This is the flank of a walking toy; two of them make the body and its four feet. One shape must serve left and right. Datum: on the table midway between the feet, x forward, z up.

- Three 2 mm shafts turn at (0, 48.1) and (±44, 22). They are put in after both flanks stand, and a cover outside then shuts them in. Its 2.3 mm tapping screws sit at (±30.8, 39.3).
- Two cross plates, 2.5 mm thick, plug in with tabs 7.6 mm high at x = 11.25 and 38.75, z = 34.6.
- A floor plate, 2.5 mm thick with its top at z = 27, has openings 12.7 × 2.7 mm. It is lifted on, then slides 2.1 mm forward to x = -18.05 to -5.35 and 7.55 to 20.25. It hangs from the flanks with up to 11 N at each opening. A battery holder is taped under it, with its back at z = 23.
- A face plate, 15.5 × 2.5 mm in section, lies flush in the front slope, 24° from level. Its middle is 10.75 mm down from (14.5, 54.4).
- A 1.3 mm wire passes the motor at x = 35. From z = 30.4 to 38.8 it stands up to 0.8 mm into the right flank.

Landings put about 20 N on each foot. 40,000 a year.

Everything that meets this plate does so in its own plane or square through it, so a flat profile is enough: 2.5 mm plywood, laser cut. It has no handed features, so the same piece serves the other side without being turned.

The shafts arrive late, so they get open slots 2.3 mm wide with rounded mouths. The middle one opens upward, the outer two through the legs' outer edges. Those cut the legs most: 5.4 mm of wood is left behind the slot. With 20 N at the sole's outer end, 15.2 mm to the side, bending there is 20 × 15.2 / (2.5 × 5.4² / 6), about 25 MPa.

Two tabs hang below the belly, each with a 2 mm toe pointing rearward for the floor plate to slide over. The gap above the toe opens from 2.45 to 2.8 mm, a wedge that draws the floor up. Slits let the tabs give.

The face plate sits in a notch 0.1 mm tight between two slit jaws. Pilots are 1.8 mm, and a 9 × 1.8 mm slot clears the wire.

The part in CadQuery (millimetres):

```python
"""Side plate, drawn flat: y here is the brief's z, and the thickness runs along z."""

from math import radians, tan
import cadquery as cq

PLY = 2.5  # basswood craft sheet
SLIT = 0.3  # relief cut that lets a tab or the jaw of a notch spring
SLIT_DEPTH = 2.5  # past the tab's root
TAB_GRIP = 0.1  # a tab is this much wider than its mortise: all that its fingers spring, set for each batch by the kerf offset
MORTISE = PLY + 0.2  # takes a thick sheet
TAB_LEAD = 0.4
LEG_LEAN = 22.5  # from upright
BACK_SLOPE = 24  # from level
CROWN_X = 14.5
FOOT_R = 2.5
SLOT_MOUTH_R = 0.6
SLOT_REACH = 12  # runs out past the edge of any plate
RUN_D = 2.3  # slots and holes in which a shaft or pin turns
IDLER_X = 44
IDLER_Z = 22
MOTOR_Z = 34.6
MODULE = 0.5
GEAR_TEETH = 44
WORM_PITCH_D = 5
DRIVE_Z = MOTOR_Z + (MODULE * GEAR_TEETH + WORM_PITCH_D) / 2
AXES = [(0, DRIVE_Z), (IDLER_X, IDLER_Z), (-IDLER_X, IDLER_Z)]
SIDE_TOE = 59.4
SIDE_HEEL = 46
SIDE_TOP = 54.4
BELLY_Z = 27
SHOULDER_R = 8
CROWN_R = 10
SCREW_X = 30.8
SCREW_Z = 39.3
PILOT_D = 1.8
FLOOR_TAB_X = 12.8
FLOOR_TAB = 10.5
FLOOR_TAB_SLITS = 6
HOOK_REACH = 2  # each floor tab's toe, rearward under the floor plate
HOOK_DEPTH = 3.8  # from the belly; it ends beside the holder's tape
HOOK_GAP = (PLY - 0.05, PLY + 0.3)  # over the toe's land and tip: a wedge that draws the floor plate up
HOOK_LAND = 0.8
LEAD_WAY_X = 35  # lets the black lead down past the motor
LEAD_WAY = (9, 1.8)
FRONT_PLATE_X = 37.5  # its rear face
MOTOR_TAB = 7.5
EYE_PLATE_FROM = 3  # down the slope from the crown's corner
EYE_PLATE_WIDTH = 15.5
NOTCH_JAW = 1.5
JAW_DEPTH = 3.3
MOTOR_LENGTH = 25
MOTOR_X = FRONT_PLATE_X - MOTOR_LENGTH  # the can's face
INNER_PLATE_X = MOTOR_X - PLY
SLOPE = cq.Workplane(origin=(CROWN_X, SIDE_TOP, 0)).transformed(rotate=(0, 0, -BACK_SLOPE))
EYE_AT = EYE_PLATE_FROM + EYE_PLATE_WIDTH / 2


def on_leg(x_at_floor, z):
    """The point at height z on a leg's edge."""
    return (x_at_floor - z * tan(radians(LEG_LEAN)), z)


def shoulder(toe, crown_x, top):
    """Where a leg's edge meets the sloping back."""
    lean, slope = tan(radians(LEG_LEAN)), tan(radians(BACK_SLOPE))
    return on_leg(toe, (top - (toe - crown_x) * slope) / (1 - lean * slope))


def arch(corners):
    """A symmetric plate from its front half: (point, corner radius), from the crown round to the belly."""
    corners = corners + [((-x, z), r) for (x, z), r in reversed(corners)]
    body = cq.Workplane().polyline([point for point, _ in corners]).close().extrude(PLY)
    for (x, z), radius in corners:
        corner = cq.selectors.NearestToPointSelector((x, z, PLY / 2))
        body = body.edges("|Z").edges(corner).fillet(radius)
    return body


def hooked_tab():
    """A tab from the origin down through the floor plate, with its toe toward -x, and the two slits that let it give."""
    half = FLOOR_TAB / 2
    toe = -half - HOOK_REACH
    tight, wide = HOOK_GAP
    tab = (
        cq.Workplane()
        .polyline([
            (half, 0),
            (-half, 0),
            (-half, -tight),
            (-half - HOOK_LAND, -tight),
            (toe, -wide),
            (toe, -HOOK_DEPTH + TAB_LEAD),
            (toe + TAB_LEAD, -HOOK_DEPTH),
            (half - TAB_LEAD, -HOOK_DEPTH),
            (half, -HOOK_DEPTH + TAB_LEAD),
        ])
        .close()
        .extrude(PLY)
    )
    slits = (
        cq.Workplane()
        .center(0, (SLIT_DEPTH - HOOK_DEPTH) / 2)
        .rarray(FLOOR_TAB_SLITS, 1, 2, 1)
        .rect(SLIT, HOOK_DEPTH + SLIT_DEPTH)
        .extrude(PLY)
    )
    return tab, slits


plate = arch([
    ((CROWN_X, SIDE_TOP), CROWN_R),
    (shoulder(SIDE_TOE, CROWN_X, SIDE_TOP), SHOULDER_R),
    ((SIDE_TOE, 0), FOOT_R),
    ((SIDE_HEEL, 0), FOOT_R),
    (on_leg(SIDE_HEEL, BELLY_Z), FOOT_R),
])
tab, slits = hooked_tab()
for end in (-1, 1):
    at = (end * FLOOR_TAB_X, BELLY_Z, 0)
    plate = plate.union(tab.translate(at)).cut(slits.translate(at))

# Open slots for the three shafts, with rounded mouths
for (x, z), angle in zip(AXES, (90, LEG_LEAN, 180 - LEG_LEAN)):
    slot = cq.Workplane(origin=(x, z, 0)).transformed(rotate=(0, 0, angle))
    mouth = slot.plane.toWorldCoords((SLOT_REACH / 2, 0, PLY / 2))
    plate = plate.cut(slot.moveTo((SLOT_REACH - RUN_D) / 2, 0).rect(SLOT_REACH, RUN_D).extrude(PLY))
    plate = plate.edges("|Z").sort(lambda e: (e.Center() - mouth).Length)[:2].fillet(SLOT_MOUTH_R)

# Notch for the eye plate, between two sprung jaws
notch = SLOPE.center(EYE_AT, 0)
plate = plate.cut(notch.rect(EYE_PLATE_WIDTH - TAB_GRIP, 2 * PLY).extrude(PLY))
plate = plate.cut(
    notch.rarray(EYE_PLATE_WIDTH + 2 * NOTCH_JAW, 1, 2, 1).rect(SLIT, 2 * JAW_DEPTH).extrude(PLY)
)

# Mortises for the motor plates
plate = plate.cut(
    cq.Workplane()
    .pushPoints([(FRONT_PLATE_X + PLY / 2, MOTOR_Z), (INNER_PLATE_X + PLY / 2, MOTOR_Z)])
    .rect(MORTISE, MOTOR_TAB)
    .extrude(PLY)
)
plate = plate.cut(cq.Workplane().pushPoints([(LEAD_WAY_X, MOTOR_Z)]).slot2D(*LEAD_WAY, 90).extrude(PLY))
plate = plate.cut(
    cq.Workplane().pushPoints([(-SCREW_X, SCREW_Z), (SCREW_X, SCREW_Z)]).circle(PILOT_D / 2).extrude(PLY)
)

result = plate
```
